Four quadcopter arms need holding down on the floor of the frame, and this piece does it from above. All positions are from the frame's centre, nose to -y.

The arms are 15.2 mm wide and lie at 45 degrees. M3 screws pass on a 60 mm square, heads on top, and on a 30.5 mm square for the electronics. A third set, on a 21 mm square, comes from below into press nuts set in this piece: 4.25 mm seat, 1.5 mm shank, 5.6 mm rim on top.

A 15 mm battery strap runs across the top at y = 0. It comes up through floor slots 2 mm wide and 23 mm long at x = ±17.4, which must stay open. Posts of 6 mm diameter stand at (±12.5, -31.5) and (±15.25, 31).

At full thrust each arm pushes up with 67 N at its outer screw, and with about 445 N when a crash knocks its motor pad with 100 N. Circuit boards sit directly above. Keep it light and cheap: 3,000 a year.

Boards directly above favour an insulator, and weight and price point to thin sheet, but phenolic is too weak for the necks. I use the dearer carbon laminate, 2 mm thick and of about 600 MPa in bending, routed with its 0/90 plies along the arms; it is just thicker than the nuts' 1.5 mm shanks.

The shape follows the load. Four ears, rounded to 7.6 mm radius about the outer screws, cover the arms where they push up, and each screw head bears directly over that push. Between the ears the plate is cut back. Its front and rear edges lie 19 mm from the centre, and the ears pass the nearest posts by 0.5 mm. Its sides lie at 15.5 mm, which leaves 0.9 mm to the strap slots' inner edges; rounded corners keep the notches from starting cracks.

The strap lies flat between the nut rims, which leave 21 - 5.6 = 15.4 mm.

Outline and screw holes are chamfered on both faces. The nut seats are cut afterwards and keep square edges, so the knurls get their full grip. The necks beside the stack holes are narrow and want a proof load. In phenolic they would fail the crash: 445 N at the outer screw, 20.9 mm out from the stack hole, bends this piece and the floor with 9,300 Nmm. If a third of that falls to this piece, its net section of 9.6 x 2 mm sees 3,100 / 6.4 = 484 MPa, and phenolic breaks at 100 to 150 MPa. The carbon holds, with 600 / 484 = 1.24 times the strength it needs; that is slim, and the proof load must bear it out. The floor is still drawn in phenolic and must change too, so I ask its designer for the same 2 mm carbon laminate, with its plies along the arms: the third holds only for like sheets, and carbon of 55 GPa over phenolic of 7 to 10 GPa would take about three quarters of the bending, 7,000 / 6.4 = 1,090 MPa, and break. Carbon conducts, so I ask whoever fits the boards to stand them on 5 mm nylon spacers, clear of the plate as of the nuts.

The part in FreeCAD (millimetres):

```python
"""Clamp plate."""

from math import cos, radians, sin, sqrt, tan

import FreeCAD as App
import Part
from FreeCAD import Vector

PLATE_T = 2  # carbon laminate of about 600 MPa, its 0/90 plies along the arms
EDGE = 0.3  # chamfer on the outline, and lead-in for the screws
SCREW_HOLE = 3.2  # fine clearance for M3
ARM_ANGLE = 45
ARM_W = 15.2
OUTER_SQUARE = 60  # outer arm screws, driven from above
INNER_SQUARE = 21  # inner arm screws, driven from below; a standard 15 mm strap lies flat between their nuts
STACK_SQUARE = 30.5  # standard 30.5 x 30.5 M3 flight controller stack
OUTER_X = OUTER_SQUARE / sqrt(2)
CROTCH = 19  # from the centre to the clamp's front and rear edges
CROTCH_R = 18
STRAP_NOTCH = 15.5  # from the centre to the clamp's sides, which leave the lower strap slots free
STRAP_NOTCH_W = 22.5
STRAP_NOTCH_R = 3.5
NECK = [(24, -5.8, 12), (OUTER_X, -6.4, 0)]  # outer edge of ear and arm root: x, y, corner radius
NECK_BLEND = 10
NUT_HOLE = 4.25  # the nut's 4.68 knurl cuts its way into this hole
QUARTERS = [(1, 1), (-1, 1), (-1, -1), (1, -1)]  # signs of x and y in the four quarters


def square(side):
    return [(right * side / 2, rear * side / 2) for right, rear in QUARTERS]


OUTER_SCREWS = square(OUTER_SQUARE)
INNER_SCREWS = square(INNER_SQUARE)
STACK_HOLES = square(STACK_SQUARE)


def in_arm(x, y):
    """A point of the frame in the coordinates of the rear right arm."""
    c, s = cos(radians(ARM_ANGLE)), sin(radians(ARM_ANGLE))
    return Vector(x * c + y * s, y * c - x * s, 0)


def rounded(before, corner, after, radius):
    """Start, middle and end of the arc that rounds a corner."""
    a = (before - corner).normalize()
    b = (after - corner).normalize()
    half = a.getAngle(b) / 2
    bisector = (a + b).normalize()
    length = radius / tan(half)
    return corner + a * length, corner + bisector * (radius / sin(half) - radius), corner + b * length


def ear():
    """The round end and necked side of an arm's root: start, middle and end of each arc."""
    side = in_arm(STRAP_NOTCH, 0)
    notch = in_arm(STRAP_NOTCH, STRAP_NOTCH_W / 2)
    neck, root = [Vector(x, y, 0) for x, y, radius in NECK]
    screw = Vector(OUTER_X, 0, 0)

    # the blend touches the neck's straight edge and the round end
    along = (root - neck).normalize()
    out = Vector(along.y, -along.x, 0)
    depth = (root - screw).dot(out) + NECK_BLEND
    centre = screw + out * depth - along * sqrt((ARM_W / 2 + NECK_BLEND) ** 2 - depth**2)
    start = centre - out * NECK_BLEND
    end = screw + (centre - screw).normalize() * (ARM_W / 2)
    middle = centre + (start + end - centre * 2).normalize() * NECK_BLEND

    return [
        rounded(side, notch, neck, STRAP_NOTCH_R),
        rounded(notch, neck, root, NECK[0][2]),
        (start, middle, end),
        (end, Vector(OUTER_X + ARM_W / 2, 0, 0), Vector(OUTER_X, ARM_W / 2, 0)),
    ]


def holes(points, diameter):
    return [Part.makeCylinder(diameter / 2, PLATE_T, Vector(x, y, 0)) for x, y in points]


notch_arc, neck_arc, blend_arc, end_arc = ear()
front = in_arm(0, CROTCH)
crotch = Vector(CROTCH * sqrt(2) - ARM_W / 2, ARM_W / 2, 0)
crotch_arc = rounded(end_arc[2], crotch, front, CROTCH_R)
quarter = [
    notch_arc,
    (notch_arc[2], neck_arc[0]),
    neck_arc,
    (neck_arc[2], blend_arc[0]),
    blend_arc,
    end_arc,
    (end_arc[2], crotch_arc[0]),
    crotch_arc,
    (crotch_arc[2], front),
]

turn = App.Rotation(Vector(0, 0, 1), ARM_ANGLE)
corner = turn.multVec(notch_arc[0])
edges = []
for right, rear in QUARTERS:
    # every other quarter runs from the clamp's front or rear edge back to its side
    to_side = right != rear
    for points in reversed(quarter) if to_side else quarter:
        turned = [turn.multVec(p) for p in points]
        placed = [Vector(right * p.x, rear * p.y, 0) for p in turned]
        curve = Part.Arc(*placed) if len(placed) == 3 else Part.LineSegment(*placed)
        edges.append(curve.toShape())
    if to_side:
        side = Part.LineSegment(Vector(right * corner.x, rear * corner.y, 0), Vector(right * corner.x, -rear * corner.y, 0))
        edges.append(side.toShape())

plate = Part.Face(Part.Wire(edges)).extrude(Vector(0, 0, PLATE_T))
plate = plate.cut(holes(OUTER_SCREWS + STACK_HOLES, SCREW_HOLE))
plate = plate.makeChamfer(EDGE, [e for e in plate.Edges if e.BoundBox.ZLength < 0.01])
# the press nuts' seats keep square edges
plate = plate.cut(holes(INNER_SCREWS, NUT_HOLE))

result = plate
Part.show(result)
```
